An anchor winch has a small lamp that lights the rope at night, and this is its window. It closes an opening of 86.3 × 11.8 mm in a plastic cover whose wall is up to 3 mm thick there. Around the opening is a flat, 90.4 mm long between its ends and about 23 mm wide in the middle, 20 mm at the ends. Take that flat as the datum.

The circuit board, 85.5 × 11 mm, carries nine LEDs in a row at 8.2 mm pitch. It has no fixing of its own and should hang on your part, just behind the cover's wall. The light should be gathered forward a little. Expect sun, salt spray, the odd knock from an anchor or a boot, and no water past the joint. 10,000 a year.

Knocks decide the material: clear polycarbonate, injection moulded. It must be a UV-stabilised grade, since the plain one yellows and turns brittle in the sun. The plate is 90 × 15 × 2.5 mm, which leaves 0.2 mm at each end of the flat. Its sides taper by 3° and its upper edge is rounded to 0.8 mm, so there is little to catch on.

Behind it a hollow spigot, 86 × 11.5 mm with a 1.5 mm wall, drops into the opening and centres the lens. The plate overlaps the spigot by about 2 mm all round, and that rim is bonded to the cover as the seal. The spigot is 3.5 mm deep, so the board glued to its end sits behind the cover's wall.

Nine shallow lenslets of 10 mm radius are moulded into the inner face, one over each LED. They bulge 0.6 mm, which leaves 2.9 mm to the board. Keeping them inside leaves the outer face smooth and easy to wipe.

The part in CadQuery (millimetres):

```python
"""Lens."""

import cadquery as cq

LENS = (90, 15, 2.5)
SPIGOT, SPIGOT_WALL = (86, 11.5, 3.5), 1.5
LEDS, LED_PITCH, LENSLET_R, LENSLET_H = 9, 8.2, 10, 0.6


def rounded_rect(length, width, radius):
    return cq.Sketch().rect(length, width).vertices().fillet(radius)


lens = (
    cq.Workplane("XY")
    .placeSketch(rounded_rect(*LENS[:2], 1.5))
    .extrude(LENS[2], taper=3)
    .faces(">Z")
    .edges()
    .fillet(0.8)
)

spigot = (
    cq.Workplane("XY")
    .workplane(invert=True)
    .placeSketch(rounded_rect(*SPIGOT[:2], 1))
    .extrude(SPIGOT[2], taper=1)
)
pocket = (
    cq.Workplane("XY", origin=(0, 0, -SPIGOT[2]))
    .placeSketch(
        rounded_rect(SPIGOT[0] - 2 * SPIGOT_WALL, SPIGOT[1] - 2 * SPIGOT_WALL, 0.5)
    )
    .extrude(SPIGOT[2], taper=1)
)

# a lenslet over each LED
lenslets = (
    cq.Workplane("XY", origin=(0, 0, LENSLET_R - LENSLET_H))
    .rarray(LED_PITCH, 1, LEDS, 1)
    .sphere(LENSLET_R, angle1=-90, angle2=-66)
)

result = lens.union(spigot).cut(pocket).union(lenslets)
```
